The arcs of a 690 V, 400 A knife switch are split between plates in hand-removable chutes, and the outermost plate, at top and bottom of each chute, also carries the spring clip that holds the chute in. It stands between two walls 27 mm apart and 1.5 mm thick, each with two slots of 3.3×1.5 mm, 23 mm apart. Measured outward from the inner slots, a pair of live blades 10 mm wide swings across the plate's middle and reaches 5 mm out, the clip's 2.5 mm rivets sit 23 mm out and 8 mm either side of centre with up to 50 N on the clip, there is room from 15 mm inward to 40 mm outward, and everything must pass a window 32 mm wide; 240,000 are needed a year.

The plate must attract the arc, let the blades through and carry a clip. Soft DC01 steel suits all three: it is magnetic, and its tabs can be staked. It is blanked from 1.2 mm strip, which enters the 1.5 mm slots freely.

A notch 15 mm wide leaves 2.5 mm on each side of the blades. It runs parallel until just past their tips, then narrows to a rounded point about 11 mm further out. The arc is drawn toward that closed end, away from the contacts.

Four tabs, 3 mm wide, pass through the walls and are staked into heads 4.6 mm long and 0.5 mm high. That makes 31 mm over the heads, so the chute still passes the 32 mm window.

Behind the notch some 13 mm of solid plate remains. The two 2.6 mm rivet holes lie there, with 4.7 mm of steel to the outer edge.

CAD program (OpenSCAD, mm):

```openscad
// End splitter. X points outward from its inner edge, so the inner slots lie at x = 9; Y runs from wall to wall, with 0 midway.

$fn = 96;

CHUTE_W = 30;
CHEEK_T = 1.5;
CHUTE_IN = CHUTE_W - 2 * CHEEK_T;
SPLITTER_T = 1.2;
SPLITTER_L = 38;
NOTCH_W = 15;
NOTCH_L = 17;
NOTCH_APEX = 26;
TABS = [9, 32];
TAB_W = 3;
STAKE_W = 4.6;
STAKE_H = 0.5;
RIVET_HOLE = 2.6;
RIVETS = [[32, -8], [32, 8]];

function about_x(corners) = concat(
    corners,
    [for (i = [len(corners) - 1 : -1 : 0])
        let (c = corners[i])
        if (c[1] != 0) [c[0], -c[1], c[2]]]
);

function unit(v) = v / norm(v);
function xy(c) = [c[0], c[1]];

// Points of the arc of radius r at corner p, between its neighbours a and b.
function arc(a, p, b, r) =
    let (
        u = unit(a - p),
        v = unit(b - p),
        half = acos(u * v) / 2,
        inward = unit(u + v),
        centre = p + inward * r / sin(half),
        middle = atan2(-inward[1], -inward[0]),
        sweep = sign(cross(v, u)) * (180 - 2 * half),
        n = ceil($fn * abs(sweep) / 360)
    )
    [for (i = [0 : n])
        let (t = middle + sweep * (i / n - 0.5))
        centre + r * [cos(t), sin(t)]];

// The face inside corners [x, y, radius].
module outline(corners) {
    n = len(corners);
    polygon([
        for (i = [0 : n - 1])
            let (p = xy(corners[i]), r = corners[i][2])
            each r > 0
                ? arc(xy(corners[(i + n - 1) % n]), p, xy(corners[(i + 1) % n]), r)
                : [p]
    ]);
}

// Corners of the tabs along the edge of a plate that stands between the cheeks.
function tabbed(places, width, tip) =
    let (edge = CHUTE_IN / 2)
    [for (i = [len(places) - 1 : -1 : 0])
        for (c = [[1, edge], [1, tip], [-1, tip], [-1, edge]])
            [places[i] + c[0] * width / 2, c[1], 0]];

splitter_outline = about_x(concat(
    [[SPLITTER_L, CHUTE_IN / 2, 1]],
    tabbed(TABS, TAB_W, CHUTE_W / 2),
    [
        [0, CHUTE_IN / 2, 2.5],
        [0, NOTCH_W / 2, 2.5],
        [NOTCH_L, NOTCH_W / 2, 4],
        [NOTCH_APEX, 0, 2]
    ]
));

linear_extrude(SPLITTER_T)
    difference() {
        union() {
            outline(splitter_outline);
            // staked heads
            for (x = TABS, way = [1, -1])
                translate([x, way * (CHUTE_W + STAKE_H) / 2])
                    square([STAKE_W, STAKE_H], center = true);
        }
        for (hole = RIVETS)
            translate(hole)
                circle(RIVET_HOLE / 2);
    }
```
